An ultrasonic sensor has to stand upright at the front of a classroom robot. Datum: midway between its two cans, x across, y up.

The cans are 16 mm in diameter, at x = ±11, and point forward through the bracket. Their board, 50 x 25 mm, lies behind it, with M2 screws at (22.3, 0) and (-7, -9.8). A socket 12 mm wide stands on the board's front, from y = 3.6 to 13.4, and is plugged from above.

The bracket comes up from below through a 50.3 x 3.3 mm slot in the upper deck, which lies from y = -24 to -21 and has 3.3 mm square slots at x = ±29. The lower deck, from y = -42 to -39, has slots for tabs from x = 20 to 28 on both sides. A 16 x 3 mm tongue, fixed under the upper deck, passes through the bracket to lock it.

Expect a 20 N knock rearward at (11, 12). 2,000 a year.

Both decks have slots for 3 mm sheet, so this is a laser-cut MDF upright. Between the decks it widens to 61 mm. Its shoulders stop under the upper deck, two feet enter the lower one, and a slot just under the upper deck takes the tongue. It then cannot move up or down.

Above the deck the head is 50 mm wide, as the slot allows. The cans have 0.3 mm clearance all round. A notch 13 mm wide, open at the top, makes room for the socket and its plug, and leaves two lobes.

At the deck the knock has a lever of 33 mm: 660 N mm on a neck 44 mm wide is 10 MPa. The tongue's slot cuts 0.3 mm into the foot of that neck and leaves 27 mm of wood, which sees up to about 16 MPa; MDF bears that. The weak place is beside the can at x = 11, where the screw hole leaves 3.5 mm of wood. Alone it would see 46 MPa, twice what MDF bears. The sensor's board, screwed on behind, has to share the load there, and a knock test must show that it does.

CAD program (FreeCAD, mm):

```python
"""Ranger bracket. The two-lobed upright, which goes on between the decks as their front bulkhead."""

import math

import FreeCAD as App
import Part
from FreeCAD import Vector

SHEET = 3  # MDF
PLAY, RELIEF_R = 0.3, 0.45  # of a tab in its slot; the sheet strays by 0.25
TAB_LEAD = 1
M2_HOLE = 2.2
TYRE_SEAT = 34
TYRE_CORD = 3
AXLE_Z = TYRE_SEAT / 2 + TYRE_CORD
DECK_GAP = 15
LOWER_TOP = AXLE_Z - DECK_GAP / 2
LOWER_Z = LOWER_TOP - SHEET
UPPER_Z = LOWER_TOP + DECK_GAP
UPPER_TOP = UPPER_Z + SHEET
RANGER_Z, RANGER_SIZE = UPPER_TOP + 21, (50, 25)
CAN_X = 11
CAN_D = 16
RANGER_SCREWS = [(22.3, 0), (-7, -9.8)]
NECK_X, NOTCH_X, BULKHEAD_X = 22, 6.5, 30.5
BRACKET_BROW = [(25, 10.2, 3), (17, 14.2, 20), (NOTCH_X, 14.6, 4.5)]  # corners, each with its radius
BRACKET_FOOT = (20, 28)  # tabs in the lower deck
TONGUE_WIDTH = 16


def profile(pieces):
    """A face bounded by points and three-point arcs, joined by straight lines."""
    edges = []
    for piece, following in zip(pieces, pieces[1:] + pieces[:1]):
        if len(piece) == 3:
            edges.append(Part.Arc(*piece).toShape())
        edges.append(Part.LineSegment(piece[-1], following[0]).toShape())
    return Part.Face(Part.Wire(edges))


def outline(*corners):
    """A closed polygon; a corner with a third number is rounded to that radius."""
    points = [Vector(c[0], c[1], 0) for c in corners]
    pieces = []
    for i, (x, y, *radius) in enumerate(corners):
        corner = points[i]
        if not radius:
            pieces.append([corner])
            continue
        r = radius[0]
        back = (points[i - 1] - corner).normalize()
        ahead = (points[(i + 1) % len(points)] - corner).normalize()
        half = back.getAngle(ahead) / 2
        reach = r / math.tan(half)
        middle = (back + ahead).normalize() * (r / math.sin(half) - r)
        pieces.append([corner + back * reach, corner + middle, corner + ahead * reach])
    return profile(pieces)


def both_sides(*half):
    """The corners of a right half, followed by their mirror images."""
    return [*half, *[(-c[0], *c[1:]) for c in reversed(half) if c[0]]]


def nearest(shape, *points):
    """The upright edge nearest to each point."""
    upright = [e for e in shape.Edges if abs(e.CenterOfMass.z - SHEET / 2) < 1e-3]
    return [min(upright, key=lambda e: (e.CenterOfMass - Vector(x, y, SHEET / 2)).Length) for x, y in points]


def mortise(length, play=PLAY):
    """The slot for a tab of that length along x, with a relief at each corner."""
    x, y, r = (length + PLAY) / 2, (SHEET + play) / 2, RELIEF_R
    return profile([
        [Vector(x, -y, 0), Vector(x + r, -y + r, 0), Vector(x, -y + 2 * r, 0)],
        [Vector(x, y - 2 * r, 0), Vector(x + r, y - r, 0), Vector(x, y, 0)],
        [Vector(-x, y, 0), Vector(-x - r, y - r, 0), Vector(-x, y - 2 * r, 0)],
        [Vector(-x, -y + 2 * r, 0), Vector(-x - r, -y + r, 0), Vector(-x, -y, 0)],
    ])


foot, floor, ceiling, deck = (z - RANGER_Z for z in (LOWER_Z, LOWER_TOP, UPPER_Z, UPPER_TOP))
face = outline(*both_sides((BRACKET_FOOT[0], floor), (BRACKET_FOOT[0], foot, TAB_LEAD), (BRACKET_FOOT[1], foot, TAB_LEAD), (BRACKET_FOOT[1], floor),
                           (BULKHEAD_X, floor), (BULKHEAD_X, deck, 0.5), (BULKHEAD_X - SHEET, deck, 0.5), (BULKHEAD_X - SHEET, ceiling),
                           (NECK_X, ceiling), (NECK_X, deck), (RANGER_SIZE[0] / 2, deck, 2.5), *BRACKET_BROW, (NOTCH_X, 0)))
bracket = face.extrude(Vector(0, 0, SHEET))

for side in (-1, 1):
    centre = Vector(side * CAN_X, 0, 0)
    can = Part.makeCylinder(CAN_D / 2 + PLAY, SHEET, centre)
    can.rotate(centre, Vector(0, 0, 1), 90 + 60 * side)  # puts the seam in the open notch
    bracket = bracket.cut(can)
bracket = bracket.makeFillet(0.8, nearest(bracket, (NOTCH_X, CAN_D / 2), (-NOTCH_X, CAN_D / 2)))
bracket = bracket.makeFillet(1.5, nearest(bracket, (CAN_X - CAN_D / 2, 0), (CAN_D / 2 - CAN_X, 0)))

for x, y in RANGER_SCREWS:
    bracket = bracket.cut(Part.makeCylinder(M2_HOLE / 2, SHEET, Vector(x, y, 0)))

slot = mortise(TONGUE_WIDTH, 2 * PLAY).extrude(Vector(0, 0, SHEET))  # for the tongue under the upper deck
slot.translate(Vector(0, ceiling - SHEET / 2, 0))
bracket = bracket.cut(slot)

result = bracket
Part.show(result)
```
